The squeeze lever of an eyelash curler is built from two mirrored strands side by side. Design the left one; 500,000 are needed yearly.

Datum: the hinge axis, with x forward along the lever.

- A 2.2 mm hinge pin passes through at x = 0.
- A 1.8 mm link wire passes through at x = -13 mm and must turn freely.
- The pair runs between two cheeks 5 mm apart.
- A spring coil lies underneath. Near the hinge, stay within 2.8 mm of the lever's axis.
- The hand grip's axis leaves the lever at x = 10 mm, sloping 38.5 degrees down. Its mouth is 25.5 mm along that slope and it takes in 25 mm of lever.
- The finger presses with 15 N, 33 mm beyond the mouth, shared by both strands. Nothing may yield.
- It is handled with damp fingers.

Bending decides the material. Each strand carries 7.5 N on a 61 mm arm. In 2.4 mm round wire that is 7.5 x 61 / 1.36, or about 340 MPa, so I use drawn C45, good for 430 MPa. It isn't welded, so the carbon does no harm. It is chrome plated before assembly.

A wire former makes the strand from coil and flattens its front end to 0.96 x 4.7 mm. The flat makes room for the holes: 2.3 mm for the pin, with 1.2 mm of steel above and below, and 2.1 mm for the link. The nose is cropped to a 1.9 mm radius, leaving 0.85 mm round the link's hole.

The flat lies flush with the strand's outer side. The pair is therefore 4.8 mm wide at the hinge and bears on the pin close to the cheeks. The flat ends 3.5 mm past the hinge and blends back to round before the 5 mm radius bend. The far end is chamfered for the grip.

The part in FreeCAD (millimetres):

```python
"""Left lever strand."""

import math

import FreeCAD as App
import Part
from FreeCAD import Vector

WIRE = 2.4
WIRE_CHAMFER = 0.3
NOSE, NOSE_R, KNEE, KNEE_ANGLE, KNEE_R, LEG = 13, 1.9, 10, 38.5, 5, 25.5
FLAT_T, FLAT_W, FLAT_RUN = 0.4 * WIRE, 1.96 * WIRE, 1.2 * WIRE  # the flattening die spreads the wire this far
FLAT_PAST = 3.5  # the flat runs on this far past the hinge
PIVOT_HOLE = 2.3
LINK_HOLE = 2.1
SOCKET = 25


def past_knee(distance):
    angle = math.radians(KNEE_ANGLE)
    return Vector(KNEE + distance * math.cos(angle), 0, -distance * math.sin(angle))


side = 1

wire_y = side * WIRE / 2
flat_y, round_from = side * (WIRE - FLAT_T / 2), FLAT_PAST + FLAT_RUN
half_angle = math.radians(KNEE_ANGLE / 2)
bend = KNEE_R * math.tan(half_angle)

start = Vector(round_from, 0, 0)
bend_start = Vector(KNEE - bend, 0, 0)
bend_middle = bend_start + Vector(KNEE_R * math.sin(half_angle), 0, KNEE_R * (math.cos(half_angle) - 1))
bend_end = past_knee(bend)
path = Part.Wire([
    Part.LineSegment(start, bend_start).toShape(),
    Part.Arc(bend_start, bend_middle, bend_end).toShape(),
    Part.LineSegment(bend_end, past_knee(LEG + SOCKET)).toShape(),
])
profile = Part.Wire(Part.makeCircle(WIRE / 2, start, Vector(1, 0, 0)))
wire = path.makePipeShell([profile], True, False)
end_face = max(wire.Faces, key=lambda face: face.CenterOfMass.x)
wire = wire.makeChamfer(WIRE_CHAMFER, end_face.Edges)
wire.translate(Vector(0, wire_y, 0))

# lofted along Z, then turned so that X, Y, Z become Y, Z, X
flat_end = Part.makePolygon([
    Vector(flat_y - FLAT_T / 2, -FLAT_W / 2, 0),
    Vector(flat_y + FLAT_T / 2, -FLAT_W / 2, 0),
    Vector(flat_y + FLAT_T / 2, FLAT_W / 2, 0),
    Vector(flat_y - FLAT_T / 2, FLAT_W / 2, 0),
], True)
round_end = Part.Wire(Part.makeCircle(WIRE / 2, Vector(wire_y, 0, FLAT_RUN)))
transition = Part.makeLoft([flat_end, round_end], True)
transition.Placement = App.Placement(Vector(FLAT_PAST, 0, 0), App.Rotation(Vector(1, 1, 1), 120))

# the flat lies flush with the strand's outer side
inner_y = flat_y - FLAT_T / 2
nose_top = Vector(-NOSE, inner_y, NOSE_R)
nose_bottom = Vector(-NOSE, inner_y, -NOSE_R)
sides = Part.makePolygon([
    nose_top,
    Vector(-FLAT_W / 2, inner_y, FLAT_W / 2),
    Vector(FLAT_PAST, inner_y, FLAT_W / 2),
    Vector(FLAT_PAST, inner_y, -FLAT_W / 2),
    Vector(-FLAT_W / 2, inner_y, -FLAT_W / 2),
    nose_bottom,
])
nose = Part.Arc(nose_bottom, Vector(-NOSE - NOSE_R, inner_y, 0), nose_top).toShape()
flat = Part.Face(Part.Wire(sides.Edges + [nose])).extrude(Vector(0, FLAT_T, 0))
for x, diameter in ((0, PIVOT_HOLE), (-NOSE, LINK_HOLE)):
    flat = flat.cut(Part.makeCylinder(diameter / 2, 3 * FLAT_T, Vector(x, inner_y - FLAT_T, 0), Vector(0, 1, 0)))

result = transition.fuse(wire).fuse(flat)
Part.show(result)
```
